The rear hitch head of a harrow would tip backward under a hanging seed drill. This part holds it to the front mast. Each end sits between two plates 52 mm apart, on an M20 bolt that runs through a bush 30 mm in outside diameter and 52 mm long, which is welded into your part. The bolts are 587 mm apart, the rear one 63 mm higher.

The pull reaches 25 kN with the drill lifted, twice that on a road bump, and it can reverse for a moment. When no drill is coupled, the drill's top link swings forward and must come to rest on the rear end of your part; it pivots 284 mm behind the rear bolt. One a machine, 300 a year, outdoors.

A flat bar would do for the pull, but it would flex when the load reverses and give the bushes little hold. I take a stock box section of 50 × 70 × 4 mm in S355, standing upright. At 50 mm wide it slips between the plates with 1 mm each side. The bush, 2 mm longer than the tube is wide, takes the bolt's clamping, so the 4 mm walls are not squeezed. The weld round each bush has only that 1 mm to stand in, so it must be ground flush with the bush's ends, or it fouls the plates. It only keeps the bush in place: the pull goes from the bush straight into the edges of the holes, where a bump of 50 kN on two 4 mm walls gives 208 MPa, which S355 stands.

The bushes pass through 30.25 mm holes in both tall walls. What is left there is 613 mm², so 25 kN gives 41 MPa and a bump 82 MPa.

The tube runs 35 mm past the front bolt and 60 mm past the rear one. The longer end is the rest on which the idle top link lies. Both ends are plain square saw cuts. The holes are drilled in a jig, because their distance sets how upright the hitch head stands.

The model, in CadQuery:

```python
"""Tie."""

import math
import cadquery as cq

BUSH_D = 30
TIE, TIE_HOLE, TIE_BOLTS, TIE_OVER = (50, 70, 4), BUSH_D + 0.25, ((276, 1212), (-308, 1275)), (35, 60)


def box_tube(w, h, wall, length):
    """Hollow section along z."""
    bore = (
        cq.Workplane("XY")
        .rect(w - 2 * wall, h - 2 * wall)
        .extrude(length)
        .edges("|Z")
        .fillet(wall)
    )
    return (
        cq.Workplane("XY")
        .rect(w, h)
        .extrude(length)
        .edges("|Z")
        .fillet(2 * wall)
        .cut(bore)
    )


TIE_L = math.dist(*TIE_BOLTS)

holes = (
    cq.Workplane("YZ")
    .pushPoints([(0, 0), (0, TIE_L)])
    .circle(TIE_HOLE / 2)
    .extrude(TIE[0] / 2, both=True)
)

tie = box_tube(*TIE, TIE_L + sum(TIE_OVER)).translate((0, 0, -TIE_OVER[0])).cut(holes)

result = tie
```
